- Lower seat of the coil spring on a wheelchair's front strut. Turning it sets the preload.
- Datum: centre of the strut's lower eye, measured along the strut.
- Strut body: steel, thread M16 × 1.5 from 15 to 42 mm.
- Spring: 32 mm outside, 5 mm wire, lower end at 35 mm in the normal setting. It presses with 190 N when the wheel hangs and 1.1 kN at full stroke.
- A mudguard's flat side lies 21 mm from the strut's axis.
- Exposed to mud and salt; set a few times in the chair's life, without special tools.
- 6,000 a year.

With the wheel off the floor only 190 N rests on the collar. Turning it then takes 0.9 N·m, at a friction of 0.2 in the thread and under the spring. The rim, 34 mm across, covers the 32 mm spring and stays 4 mm clear of the mudguard.

Were that rim plain, a hand couldn't be counted on to turn it. Wet and muddy, with a friction of 0.3 at the fingers, it takes a pinch of 90 N. With the collar 4 mm higher, at the top of the thread, the spring presses with 440 N, and it takes 2 N·m and a pinch of 200 N. So the rim has six radial holes, 4 mm across and 6 mm deep, at half the flange's height, for the long end of a 3 mm hex key. Some 30 N on the key, 50 mm out from the rim, then turns the collar even at the top. The key goes in on the side away from the mudguard, and moves to the next hole after each sixth of a turn.

The flange is 7 mm thick. Above it a spigot of 21.2 mm, 3 mm high, centres the spring, whose inside is 22 mm. The M16 × 1.5 thread runs through both, 10 mm in all, so 1.1 kN hardly loads it, even in aluminium. I turn it from 6061-T6 bar, drill the six holes and anodise it. Each setting wears the anodising on the thread, and in salt bare aluminium corrodes onto steel, so the thread gets waterproof grease at assembly and whenever it is set.

Nothing locks it but the spring's own pressure. Whether it creeps on rough ground is to be tested, with the thread greased.

The part in CadQuery (millimetres):

```python
"""Spring collar."""

import cadquery as cq

COLLAR_SEAT, COLLAR_D = 35, 34
KEY_HOLE_D, KEY_HOLE_DEEP = 4, 6  # in the rim, for the long end of a 3 mm hex key
SPRING_COLLAR = [(8, COLLAR_SEAT - 7), (COLLAR_D / 2 - 0.5, COLLAR_SEAT - 7), (COLLAR_D / 2, COLLAR_SEAT - 6.5), (COLLAR_D / 2, COLLAR_SEAT), (10.6, COLLAR_SEAT), (10.6, COLLAR_SEAT + 3), (8, COLLAR_SEAT + 3)]


def key_hole(angle):
    """A radial hole from the rim inward, at half the flange's height."""
    return (
        cq.Workplane("YZ", origin=(COLLAR_D / 2 - KEY_HOLE_DEEP, 0, COLLAR_SEAT - 3.5))
        .circle(KEY_HOLE_D / 2)
        .extrude(KEY_HOLE_DEEP + 1)
        .rotate((0, 0, 0), (0, 0, 1), angle)
    )


result = cq.Workplane("XZ").polyline(SPRING_COLLAR).close().revolve(360, (0, 0, 0), (0, 1, 0))
for angle in range(30, 360, 60):
    result = result.cut(key_hole(angle))
```
